Two motor controllers sit side by side on the steel rear bulkhead of a driverless stacker and need something between them and the steel that spreads their heat. Each has a base of 152 × 204 mm, 10 mm thick, centred 86 mm left and right of a common middle, with M6 × 30 screws at ±66 mm across and ±92 mm up; the screws go on into threads in the 12 mm bulkhead. They pass up to 300 A at 24 V together, so reckon with 3 % of that, some 220 W, as heat. From the same middle there is free wall from −181 to +181 mm across, between two ribs welded to the bulkhead, and from −155 to +170 mm in height. The yearly need is 150.

Aluminium carries heat far better than the bulkhead's steel, so a flat plate of 5052 can spread it over more wall than the bases touch. I make it 344 × 240 mm, which passes the two bases by 10 mm at the sides and 18 mm at top and bottom.

The thickness comes from the screws. Of 30 mm, the base takes 10 and the bulkhead offers 12, which leaves 8 mm. Across that the drop is only 220 × 0.008 / (138 × 0.062) = 0.2 K, so the joints matter more than the plate, and both faces stay flat and unpainted.

It is laser-cut in one go, with 8 mm corner radii and eight plain holes. The holes are 8 mm for M6 screws, so the plate needn't line up exactly with the controllers and the bulkhead threads. The controllers' own holes still have to meet those threads.

CAD program (build123d, mm):

```python
"""Cooling plate."""

from functools import cache
from math import acos, sin, tan
from build123d import *

SIDES = (-1, 1)
COOLER = (344, 240, 8)
CONTROLLER_X, CONTROLLER_SCREWS = 86, (66, 92)


def outline(points):
    """The face inside the points; a third number rounds that corner."""
    corners = []
    for k, p in enumerate(points):
        here = Vector(*p[:2])
        a, b = ((Vector(*points[j % len(points)][:2]) - here).normalized() for j in (k - 1, k + 1))
        if len(p) == 3 and p[2]:
            half = acos(a.dot(b)) / 2
            corners.append((here + a * (p[2] / tan(half)), here + (a + b).normalized() * (p[2] / sin(half) - p[2]), here + b * (p[2] / tan(half))))
        else:
            corners.append((here,))
    edges = []
    for corner, following in zip(corners, corners[1:] + corners[:1]):
        if len(corner) == 3:
            edges.append(Edge.make_three_point_arc(*corner))
        if (corner[-1] - following[0]).length > 1e-6:
            edges.append(Edge.make_line(corner[-1], following[0]))
    face = Face(Wire(edges))
    return face if face.normal_at().Z > 0 else -face


def oblong(x0, x1, y0, y1, r=0):
    return outline([(x0, y0, r), (x1, y0, r), (x1, y1, r), (x0, y1, r)])


def corners(x, y):
    return [(s * x, t * y) for s in SIDES for t in SIDES]


def shifted(points, x, y):
    return [(p[0] + x, p[1] + y) for p in points]


def holes(d, spots):
    """Through holes along z."""
    with Locations(*spots):
        Hole(d / 2)


COOLER_SCREWS = [p for s in SIDES for p in shifted(corners(*CONTROLLER_SCREWS), s * CONTROLLER_X, 0)]


@cache
def make_cooling_plate():
    w, h, t = COOLER
    with BuildPart() as part:
        extrude(oblong(-w / 2, w / 2, -h / 2, h / 2, 8), t)
        holes(8, COOLER_SCREWS)
    return part.part


result = make_cooling_plate()
```
